In a platform truck's welded frame, this short crosspiece bridges the 145 mm gap between two parallel 50 mm square tubes, flush with them above and below, and ties the drive module to the frame. Measured from the middle of the gap, the module's flat top has an M10 thread 37.5 mm toward the inner tube, and may have an 8 mm dowel, standing 6 mm proud, 47.5 mm toward the outer tube; the dowel must locate the module along the truck but leave it free across, and the thread may lie 1 mm off its place. The screw has a 22 mm washer and goes in from above through a 25 mm hole in the deck, a bottoming wheel pushes up with 4.5 kN anywhere along the piece, and 120 are needed a year.

The piece has to be 50 mm high, weldable to its neighbours and hollow enough to take a screw head. A 145 mm length of 50 x 50 x 3.2 mm S235 square tube does all three with one saw cut at each end.

The screw clamps only the bottom wall, so a 25 mm hole in the top wall lets its 22 mm washer through. The hole below is 13 mm, which leaves an M10 screw 1.5 mm of room all round for welding scatter.

The dowel gets a slot 14 mm long across the truck and 8.2 mm wide. It holds the module to 0.2 mm lengthwise and leaves 6 mm of freedom across.

With 4.5 kN at mid-span the moment is 4.5 x 145 / 4 = 163 N m. Over a section modulus of 8.2 cm³ that is 20 MPa, so the holes, which lie nearer the ends, do no harm.

The model, in FreeCAD:

```python
"""Bearer."""

import FreeCAD as App
import Part
from FreeCAD import Vector

DECK_W = 1220
TUBE = 50
OUTER_WALL = 3.2
RAIL_X = (DECK_W - TUBE) / 2
HATCH_W = 780
STRINGER_X = HATCH_W / 2
BEARER_L, BEARER_X = RAIL_X - STRINGER_X - TUBE, (RAIL_X + STRINGER_X) / 2
MOUNT_XS = (450, RAIL_X)
ACCESS_D = 25
MOUNT_HOLE = 13  # takes up the scatter of the welded housing
DOWEL_HOLE = 8.2
DOWEL_SLOT_X = 535
DOWEL_SLOT_L = 14
UP = Vector(0, 0, 1)
DOWN = Vector(0, 0, -1)


def rounded_bar(length, w, h, r):
    bar = Part.makeBox(length, w, h, Vector(-length / 2, -w / 2, -h / 2))
    return bar.makeFillet(r, [e for e in bar.Edges if e.BoundBox.XLength > length / 2])


def tube(length, w, h, wall):
    outer = rounded_bar(length, w, h, 2 * wall)
    return outer.cut(rounded_bar(length, w - 2 * wall, h - 2 * wall, wall))


def slot(place, length, d, depth):
    r = d / 2
    c = length / 2 - r
    a, b = Vector(-c, -r, 0), Vector(c, -r, 0)
    e, f = Vector(c, r, 0), Vector(-c, r, 0)
    wire = Part.Wire([
        Part.LineSegment(a, b).toShape(),
        Part.Arc(b, Vector(c + r, 0, 0), e).toShape(),
        Part.LineSegment(e, f).toShape(),
        Part.Arc(f, Vector(-c - r, 0, 0), a).toShape(),
    ])
    return Part.Face(wire).extrude(UP * depth).translated(place)


BEARER_ACCESS = Vector(MOUNT_XS[0] - BEARER_X, 0, TUBE / 2)
BEARER_BOLTS = Vector(MOUNT_XS[0] - BEARER_X, 0, -TUBE / 2)
BEARER_SLOT = Vector(DOWEL_SLOT_X - BEARER_X, 0, -TUBE / 2)

bearer = tube(BEARER_L, TUBE, TUBE, OUTER_WALL)
for place, d, inward in ((BEARER_ACCESS, ACCESS_D, DOWN), (BEARER_BOLTS, MOUNT_HOLE, UP)):
    bearer = bearer.cut(Part.makeCylinder(d / 2, 2 * OUTER_WALL, place, inward))
bearer = bearer.cut(slot(BEARER_SLOT, DOWEL_SLOT_L, DOWEL_HOLE, 2 * OUTER_WALL))

result = bearer
Part.show(result)
```
